Design the sheet from which the stator core of a 10 kW alternator is stacked. The finished pack is 40 mm thick, and we need 3,000 packs a year.

The rotor runs outside the core. Its twelve magnets have their inner faces at radius 91.2 mm, and the air gap should be 0.8 to 1.8 mm. The core carries eighteen coils, each of 41 turns of 1.6 mm wire. The flux alternates at 360 Hz, with about 0.85 mWb in each tooth when unloaded.

Inside, the pack centres on a 59.94 mm spigot. Three M6 bolts pass through it at radius 43 mm, at 30, 150 and 270 degrees. The seat below has three 10 mm pockets at radius 38 mm, at 90, 210 and 330 degrees, free for anything that stands out of the pack.

At 360 Hz eddy currents decide the material: thin, insulated silicon steel. I use M400-50A, 0.5 mm thick and coated, 80 sheets to a pack. That is 240,000 sheets a year, so a stamping die pays.

The outside is 180 mm, which leaves a 1.2 mm gap. The teeth are 11 mm wide and carry 0.85 mWb / (11 × 40 mm) = 1.9 T. That is saturated without load. I accept it, since it holds the unloaded voltage down and wider teeth would take room from the copper. A slot has about 445 mm² for 82 wires, or 165 mm² of copper: 37% full.

The tooth tips are 4 mm thick, with 4 mm mouths between them that let the wire in.

The bore is 60.1 mm, a close slip fit on the spigot. The bolt holes are 6.4 mm. Three 5.1 mm holes over the pockets take rivets that hold the pack together before winding. The thinnest web round any hole is 5.4 mm.

The model, in CadQuery:

```python
"""Lamination."""

from math import cos, radians, sin
import cadquery as cq

SPIGOT_D = 60
STATOR_PCD = 86
STATOR_D, YOKE_D, TEETH, TOOTH_W, SHOE_T, SLOT_MOUTH = 180, 104, 18, 11, 4, 4
LAMINATION_T = 0.5
RIVET_D = 5
RIVET_R = 38


def ring(r, count, start=0):
    """Points evenly round a circle."""
    return [polar(r, start + k * 360 / count) for k in range(count)]


def polar(r, angle):
    return r * cos(radians(angle)), r * sin(radians(angle))


def stator_bolts():
    return ring(STATOR_PCD / 2, 3, 30)


def stack_rivets():
    return ring(RIVET_R, 3, 90)


shoes = (
    cq.Workplane("XY")
    .circle(STATOR_D / 2)
    .circle(STATOR_D / 2 - SHOE_T)
    .extrude(LAMINATION_T)
)
mouths = (
    cq.Workplane("XY")
    .polarArray(STATOR_D / 2, 180 / TEETH, 360, TEETH)
    .rect(4 * SHOE_T, SLOT_MOUTH)
    .extrude(LAMINATION_T)
)
yoke = cq.Workplane("XY").circle(YOKE_D / 2).extrude(LAMINATION_T)
teeth = (
    cq.Workplane("XY")
    .polarArray((YOKE_D + STATOR_D) / 4 - 2, 0, 360, TEETH)
    .rect((STATOR_D - YOKE_D) / 2, TOOTH_W)
    .extrude(LAMINATION_T)
)
spigot = cq.Workplane("XY").circle(SPIGOT_D / 2 + 0.05).extrude(LAMINATION_T)
bolts = cq.Workplane("XY").pushPoints(stator_bolts()).circle(3.2).extrude(LAMINATION_T)
rivets = (
    cq.Workplane("XY")
    .pushPoints(stack_rivets())
    .circle(RIVET_D / 2 + 0.05)
    .extrude(LAMINATION_T)
)

result = (
    shoes.cut(mouths)
    .union(yoke)
    .union(teeth)
    .cut(spigot)
    .cut(bolts)
    .cut(rivets)
)
```
